When a reception robot of up to 68 kg is pushed backward, two catchers under its stern must touch the floor before it falls. Each hangs from the underside of an 8 mm steel plate, 62 mm above the floor, at a 9 mm hole 260 mm behind the drive axle and 60 mm from the middle. An M8 x 25 bolt comes down through the hole. The rear casters touch the floor 173 to 207 mm behind the axle, and the robot must pass the foot of a 1:12 ramp without scraping. Charging contacts 38 mm nearer the axle reach 31 mm to each side of the middle, and the catchers guide the dock's tongue toward them. One catcher may take the whole weight, 670 N, while it slides on tile. We need 120 a year.

The length decides this piece. At a ramp's foot the floor rises (269.5 − 173) / 12 = 8 mm at its far edge, so it is 50 mm long and stays 12 mm up.

It is a plain 25 mm bar of 6061-T6, turned and parted off. The pair leaves 95 mm between faces for the dock's tongue. Sliding with a friction of 0.5 puts 670 × 0.5 × 0.05 = 17 N m on the joint. To keep the round top face, 12.5 mm in radius, from lifting at its rim, that asks for 4 × 17 / 0.0125 = 5.4 kN of clamping. One M8 bolt of class 8.8, tightened to 25 N m, gives about 15 kN. The hole is drilled 24 mm deep, and only the drill's point goes further, so the foot stays solid. It is tapped 20 mm deep: the bolt reaches 25 − 8 = 17 mm into it, and the last 4 mm are room for the tap's lead. A 3 mm chamfer round the foot lets it ride over tile joints, and the bar's round side leads the tongue in.

The part in CadQuery (millimetres):

```python
"""Stern skid. It stands 12 over the floor, clear of a ramp of 1 in 12, and catches the robot if it is pushed back. The pair also guides the dock's tongue to the contacts. Drawn as it hangs, with z = 0 at its top face, against the plate."""

import cadquery as cq

WEIGHT_SIZE = (180, 100, 50)
SKID_D = 25
SKID_L = WEIGHT_SIZE[2]
SKID_EDGE = 3
HANGER_TAP_L = 24


def turned(*profile):
    """A body of revolution about z, through (radius, z)."""
    return cq.Workplane("XZ").polyline(profile).close().revolve(360, (0, 0), (0, 1))


SKID_PROFILE = [(SKID_D / 2 - SKID_EDGE, -SKID_L), (SKID_D / 2, SKID_EDGE - SKID_L)]

skid = turned((0, -SKID_L), *SKID_PROFILE, (SKID_D / 2, 0), (0, 0))

d = 8
bore = turned(
    (0, 0),
    (d / 2, 0),
    (d / 2, -HANGER_TAP_L),
    (d * 0.4, -HANGER_TAP_L),
    (0, -HANGER_TAP_L - d * 0.24),
)

result = skid.cut(bore)
```
